The end of a braking resistor's aluminium case, where two leads come out, has to be closed dust-tight and against water jets (IP65).

The opening is 53 x 11 mm with R0.5 corners. The leads are PTFE-covered, 2.4 mm across, at 10.5 mm either side of the centre and 1.5 mm above it, and their surface is etched for bonding. Two mica plates, which meet at the leads, close off the sand inside; they can sit 4 to 8 mm in from the end face. Nothing may stand out beyond that face.

The case end runs at up to about 235 °C and cools to room temperature between duties. A lead may be pulled with 89 N, and part of that arrives here through the plates. 20,000 a year.

A hard cement would stand the heat, but between cold and hot the 53 mm opening grows about 0.15 mm more than cement does, and the joint would open. Silicone for 250 °C stretches with the case, though it has only some 15 K in hand.

It is cast in place as a stiff paste, with the case upright and the mica plates as a dam, and struck off flush. It therefore fits opening and leads without any tool, and bonds to both as it cures.

The depth is 5 mm. The bond to the case is then about 128 x 5 = 640 mm², and even the full 89 N puts only 0.14 MPa on it. Each lead is also gripped over 5 mm of its length.

The part in FreeCAD (millimetres):

```python
"""Lead seal, lying on its inner face: the origin is the middle of the opening there, +Y is up in the case, and +Z points out of it."""

import FreeCAD as App
import Part
from FreeCAD import Vector

HEIGHT = 15
WALL = 2  # of the case, above and below the opening
CAVITY_W, CAVITY_H = 53, HEIGHT - 2 * WALL
CORNER_R = 0.5
SEAL_T = 5  # depth of the seal
LEAD_D = 2.4
LEAD_X = 10.5
LEAD_Z = 1.5


def lead_holes():
    return [
        Part.makeCylinder(LEAD_D / 2, SEAL_T, Vector(x, LEAD_Z, 0))
        for x in (-LEAD_X, LEAD_X)
    ]


def make_far_seal():
    seal = Part.makeBox(
        CAVITY_W, CAVITY_H, SEAL_T, Vector(-CAVITY_W / 2, -CAVITY_H / 2, 0)
    )
    corners = [e for e in seal.Edges if abs(e.CenterOfMass.z - SEAL_T / 2) < 1e-6]
    return seal.makeFillet(CORNER_R, corners)


seal = make_far_seal().cut(lead_holes())

result = seal
Part.show(result)
```
